Please design the lower leg link of a 52 kg walking robot. We need two a year, and one part must serve both legs. The datum is the knee axis in the leg's mid-plane.

The top turns in the thigh's fork, whose slot is 21 mm wide and 23 mm deep from the axis, with 5.5 mm corner radii. A steel shaft with a 16 mm square drives it from outboard. The ankle axis lies 276 mm down, centred 14 mm inboard. There the link straddles an ankle body 80 mm wide, whose 46 mm tube runs fore and aft and tips 45° toe-up and 30° toe-down. The ankle bearings are 32 x 7 mm outboard, beside the gear unit, and 28 x 7 mm inboard.

A 38 mm motor stands outboard in a sleeve, 110.2 mm above the ankle, and reaches 22.5 mm into the link. Four M3 screws on a 50 mm circle hold its sleeve, and eight M4 on a 41 mm circle hold the ankle's gear unit. Two servo drives, 82 x 75 x 25 mm, ride on the outboard face. Each drive has two M4 threads 40 mm apart in its back. On the left leg a shell is screwed on from both sides, with M4 at three places: 64 mm below the knee axis, 12 mm before and behind it, and 199.5 mm below, 10 mm behind. Knee and ankle both peak at 90 N m.

The link joins a narrow knee to a wide ankle and carries 90 N m at each, so I mill it in one piece from 7075-T6.

The knee tongue is 20 mm wide, with an end radius of 18.5 mm that passes the slot's rounded corners by 0.4 mm. The square is broached 18 mm deep from outboard.

Below, the web is 25 mm thick and widens to 78 mm. Round the 42 mm motor opening at least 9 mm remains. Holes for the drives' screws go right through, so the screws come from inboard. The 26 mm hole between them can't pass cables: the drives sit 27 mm apart and cover it but for a 2 mm slit. It only saves weight, and the cables must go round the link's edge.

The ankle fork has 10 mm cheeks and 0.5 mm of air on each side of the body. The outboard cheek alone takes the gear's torque: 90,000 / (10 × 34² / 6) = 47 N/mm². The fork's arch lies 52 mm above the axis. At 45° the tube clears the arch's edge by 1.7 mm. Both bearing seats are bored in line from outboard. The outline is the same front and rear, so the link fits either leg.

The part in build123d (millimetres):

```python
"""Shank. The origin is on the knee axis; +x is outboard."""

import math
from types import SimpleNamespace as Sizes
from build123d import *

LEG_X = 129
FOOT_X = 115
SHANK = 276
PITCH = {2: 0.4, 3: 0.5, 4: 0.7, 5: 0.8, 6: 1}
CLEAR = {2: 2.4, 3: 3.4, 4: 4.5, 5: 5.5, 6: 6.6}
BEARINGS = {"688": Sizes(name="688", d=8, D=16, b=5, shoulder=10.4, lip=13.5), "6801": Sizes(name="6801", d=12, D=21, b=5, shoulder=14.8, lip=18.5),
            "6901": Sizes(name="6901", d=12, D=24, b=6, shoulder=15.8, lip=21), "6902": Sizes(name="6902", d=15, D=28, b=7, shoulder=19, lip=25),
            "6903": Sizes(name="6903", d=17, D=30, b=7, shoulder=21, lip=26.5), "6804": Sizes(name="6804", d=20, D=32, b=7, shoulder=23.6, lip=29),
            "6805": Sizes(name="6805", d=25, D=37, b=7, shoulder=28.6, lip=34),
            "3804": Sizes(name="3804", d=20, D=32, b=10, shoulder=23.6, lip=29, sold_as="double-row ball bearing 3804-2RS"),
            "3902": Sizes(name="3902", d=15, D=28, b=10, shoulder=19, lip=25, sold_as="double-row ball bearing 3902-2RS"),
            "3010": Sizes(name="3010", d=30, D=55, b=10, shoulder=35, lip=49, sold_as="sealed crossed roller bearing 30x55x10, static rating 8.3 kN")}
LEAD, EDGE = 0.5, 0.3  # lead-in chamfer of seats, spigots and shaft ends; chamfer of bought rings
PRESS = 0.01  # interference of the bearing rings that nothing clamps; their seats are bored or turned to 0.005
BROACH_R, OVER_FLATS, CHIP = 0.5, 0.5, 1  # a broached square's corner; how much wider its drilled hole is, and how much deeper if blind
T5 = Sizes(name="T5", pitch=5, under=0.85, tooth=1.2, back=1.2, width=12, face=16, dish=8, big=44, m=4)
SPIGOT = 1.5
FLOOR = 7
FLANGE_TOP = 12.5
CAP_T = 5
HUB_ROOM = (24, 13.5)
INPUT_SPACER = 2.5
CAP_NECK = 38
HUB_PLAY = 0.5
CAP_END = 3
FOOT_SCREW = 16
WAIST_WALL = 5.5


def gear_sizes(motor_screw, necked=True, **given):
    """length: of the set, from the flexspline's face to the end of the wave generator's hub; hub: its diameter, and the wave generator's length."""
    g = Sizes(**{"waist": given["d"], "drum": 0, **given})
    g.top, g.hub_end = FLANGE_TOP + g.cup_l, FLANGE_TOP + g.length
    g.rim, g.hub_z, g.set_z = g.top - g.ring_w, g.hub_end - g.hub[1], g.hub_end - 3
    g.flange, g.clamp_z = g.boss + 0.8, FLANGE_TOP + g.boss_t
    g.input_z, g.floor_d = g.top + HUB_ROOM[1], g.waist - 2 * WAIST_WALL if g.waist < g.d else g.pilot
    g.pulley_z = g.input_z + 2 * INPUT.b + INPUT_SPACER - g.belt.dish
    g.motor_z = g.hub_end + HUB_PLAY + motor_screw + CAP_END
    g.cap_t, g.cap_neck = (CAP_T, CAP_NECK) if necked else (g.motor_z - g.top, g.d)
    return g


INPUT = BEARINGS["688"]
G20 = gear_sizes(size=20, ratio=160, d=70, ring_w=7.5, cup_d=51, cup_l=21.5, length=33.5, hub=(21, 20.1), pilot=54, boss=31.6, boss_t=3, centre=16, boss_pcd=24, boss_m=5, boss_n=8, dowel_pcd=27, ring_holes=12,
                 ring_pcd=62, ring_n=12, neck=50, foot_pcd=41, foot_m=4, foot_n=8, near=BEARINGS["6804"], far=BEARINGS["6902"], square=16, bolt=6, clamp=(34, 2.5), boss_screw=12, belt=T5, motor_screw=3,
                 waist=60, drum=54, grams=(120, 40, 120), rated=40, peak=92)
GAP = 0.5


def shaft_sizes(name, gear, cheek, grip, gap=GAP, tongue=0, cross=0, lip=0, drawn=0, bite=8, **others):
    """cheek: the wall that holds the bearing; gap: from there to the driven link; grip: the depth of its square; tongue, cross: its width in a fork; lip: what is left of the wall under a pair of bearings."""
    s = Sizes(name=name, gear=gear, cheek=cheek, grip=grip, gap=gap, tongue=tongue, cross=cross, lip=lip, pair=lip > 0, drawn=drawn, bite=bite, span=cheek + gap + tongue + cross + GAP,
              near=gear.near, far=gear.far, square=gear.square, seated=False, stand=0)
    return Sizes(**{**vars(s), **others})


LEG_PITCH = shaft_sizes("Leg pitch shaft", G20, cheek=14.5, grip=18, tongue=20, near=BEARINGS["3804"], far=BEARINGS["3902"])
ANKLE_PITCH = shaft_sizes("Ankle pitch shaft", G20, cheek=10, grip=13, cross=80, drawn=35, bite=6.5, square=15)
M38 = Sizes(size=38, l=72, pilot=16, pcd=26, m=3, shaft=6, out=22, encoder=(36, 20), lead=5, watts=220, rpm=6700, rated=0.11, peak=0.6, grams=(290, 130, 40), gearbox=0, way=42, flange=58, flange_pcd=50)


def belt_sizes(kind, small, length):
    """The centres are those that a stock length gives."""
    spare = length - (kind.big + small) * kind.pitch / 2
    step = (kind.big - small) * kind.pitch / math.pi
    return Sizes(kind=kind, small=small, length=length, centres=round((spare + math.sqrt(spare ** 2 - 2 * step ** 2)) / 4, 1))


KNEE_BELT = belt_sizes(T5, 16, 375)
LINK = 12.5
EYE = 25
TONGUE_R = 18.5
FORK_LEAD = (1, 4)  # the tips of a fork open by so much over this length
SHANK_DRIVES = (-93, -120)
SHANK_POSTS = [(-12, -64), (12, -64), (10, -199.5)]
ANKLE_OFFSET = FOOT_X - LEG_X
ANKLE_W = ANKLE_PITCH.cross / 2
ANKLE_FORK = ANKLE_W + GAP + ANKLE_PITCH.cheek
DRIVE_BACK = 20
X = Vector(1, 0, 0)
Y = Vector(0, 1, 0)
UP, DOWN = (Align.CENTER, Align.CENTER, Align.MIN), (Align.CENTER, Align.CENTER, Align.MAX)
MIDDLE = [(0, 0)]


def facing(origin, way, across=None):
    """The plane of a face that looks along way."""
    return Plane(origin, x_dir=across or (Y if abs(way.X) > 0.5 else X), z_dir=way)


def ring_of(pcd, count, start=None):
    turns = [math.radians((180 / count if start is None else start) + 360 * k / count) for k in range(count)]
    return [(pcd / 2 * math.cos(t), pcd / 2 * math.sin(t)) for t in turns]


def both_sides(half):
    """An outline that is symmetric about its second axis, from its right half."""
    return [*half, *((-c[0], *c[1:]) for c in reversed(half))]


def outline(plane, corners, discs=(), blend=0):
    """A sketch from corners (u, v, radius if rounded) and discs (u, v, radius); blend rounds the hollow corners where they meet."""
    with BuildSketch(plane) as sketch:
        Polygon(*[c[:2] for c in corners], align=None)
        for u, v, r in (c for c in corners if len(c) > 2):
            fillet(sketch.vertices().sort_by_distance((u, v, 0))[0], r)
        for u, v, r in discs:
            with Locations((u, v)):
                Circle(r)
        if blend:
            face = sketch.face()
            hollow = [p for p in sketch.vertices() if sum(face.is_inside((p.X + u, p.Y + v, 0)) for u, v in ring_of(0.4, 48)) > 25]
            fillet(hollow, blend)
    return sketch.sketch


def bore(plane, spots, d, depth, lead=0):
    with Locations(plane), Locations(*spots):
        Cylinder(d / 2, depth, align=DOWN, mode=Mode.SUBTRACT)
        if lead:
            Cone(d / 2, d / 2 + lead, lead, align=DOWN, mode=Mode.SUBTRACT)


def tap(plane, spots, m, depth, through=False, pitch=0):
    bore(plane, spots, m, depth)
    if not through:
        pitch = pitch or PITCH[m]
        bore(plane, spots, m - pitch, depth + 2 * pitch)


def boss(plane, spots, d, height):
    with Locations(plane), Locations(*spots):
        Cylinder(d / 2, height, align=UP)


def rounded_square(plane, width, height, corner):
    with BuildSketch(plane) as sketch:
        RectangleRounded(width, height, corner)
    return sketch.sketch


def gear_seat(plane, shaft, far=0):
    """Bearing seats, bored in line from the gear's side, and the holes for its housing. far: where the fork's other cheek ends; its bearing is pressed in through the near seat, up to a lip."""
    g = shaft.gear
    bore(plane, MIDDLE, g.near.lip, shaft.cheek)
    bore(plane, MIDDLE, g.near.D, shaft.cheek - shaft.lip if shaft.pair else SPIGOT + shaft.near.b, LEAD)
    thread = FOOT_SCREW - FLOOR + 1.5
    thin = shaft.cheek < thread + 3  # no room for the drill's point and a floor
    tap(plane, ring_of(g.foot_pcd, g.foot_n), g.foot_m, shaft.cheek if thin else thread, through=thin)
    if far:
        bore(plane.offset(-shaft.span), MIDDLE, shaft.far.lip, far - shaft.span)
        bore(plane.offset(-shaft.span), MIDDLE, shaft.far.D - PRESS, shaft.far.b, EDGE)


def drilled_for_square(plane, shaft):
    bore(plane, MIDDLE, shaft.square + OVER_FLATS, shaft.tongue + GAP if shaft.tongue else shaft.grip + CHIP, EDGE if shaft.seated else LEAD)


def drive_square(plane, shaft, thread=0, through=False):
    """The square that the output shaft is pressed into; in a tongue also the boss that the far bearing's inner ring clamps."""
    if shaft.tongue:
        boss(plane.offset(-shaft.tongue - GAP), MIDDLE, shaft.far.shoulder, GAP)
    drilled_for_square(plane, shaft)
    extrude(rounded_square(plane, shaft.square, shaft.square, BROACH_R), -shaft.grip, mode=Mode.SUBTRACT)
    if thread:
        tap(plane.offset(-shaft.grip - CHIP), MIDDLE, shaft.gear.bolt, thread, through)


def fork_tip(face, tip, opens, inward=1):
    """The two corners of a prong's lead-in, from its tip inward. opens: the way in which it leaves the prong's inner face."""
    return [(face + opens * FORK_LEAD[0], tip), (face, tip + inward * FORK_LEAD[1])]


def motor_seat(plane, motor, depth, thread=8):
    bore(plane, MIDDLE, motor.way, depth)
    tap(plane, ring_of(motor.flange_pcd, 4), 3, thread)


def tongue_and_web():
    """The upper part of a leg link's front outline, on its right side."""
    return [(LEG_PITCH.tongue / 2, TONGUE_R + 1), (LEG_PITCH.tongue / 2, -35, 12), (LINK, -42, 12)]


arch, foot, inner = 52 - SHANK, -SHANK - EYE - 1, ANKLE_W + GAP
web = tongue_and_web()
with BuildPart() as shank:
    extrude(outline(Plane.YZ, both_sides([(17, 0), (17, -34, 30), (39, -105, 130), (39, -162, 50), (17, -196, 20), (17, -SHANK)]), [(0, 0, TONGUE_R), (0, -SHANK, EYE)], 12), 70, both=True)
    extrude(outline(Plane.XZ, [*web, (LINK, arch + 12, 6.5), (ANKLE_OFFSET + ANKLE_FORK, arch + 12, 16), (ANKLE_OFFSET + ANKLE_FORK, foot), *fork_tip(ANKLE_OFFSET + inner, foot, 1), (ANKLE_OFFSET + inner, arch, 9),
                               (ANKLE_OFFSET - inner, arch, 9), *fork_tip(ANKLE_OFFSET - inner, foot, -1)[::-1], (ANKLE_OFFSET - ANKLE_FORK, foot), (ANKLE_OFFSET - ANKLE_FORK, arch + 12, 22), (-LINK, arch + 12, 6.5),
                               *both_sides(web)[3:]]), 45, both=True, mode=Mode.INTERSECT)
    drive_square(facing((LEG_PITCH.tongue / 2, 0, 0), X), LEG_PITCH)
    motor_seat(facing((LINK, 0, KNEE_BELT.centres - SHANK), X), M38, 2 * LINK)
    bore(facing((LINK, 0, 0), X), [(0, sum(SHANK_DRIVES) / 2)], 26, 2 * LINK)  # saves weight; the drives cover it
    bore(facing((LINK, 0, 0), X), [(y, z) for y in (-DRIVE_BACK, DRIVE_BACK) for z in SHANK_DRIVES], CLEAR[4], 2 * LINK)
    tap(facing((LINK, 0, 0), X), SHANK_POSTS, 4, 2 * LINK, through=True)
    gear_seat(facing((ANKLE_OFFSET + ANKLE_FORK, 0, -SHANK), X), ANKLE_PITCH, 2 * ANKLE_FORK)
    for side in (1, -1):  # for a cable clip
        tap(facing((0, side * 17, arch + 6), side * Y), MIDDLE, 4, 8)

result = shank.part
```
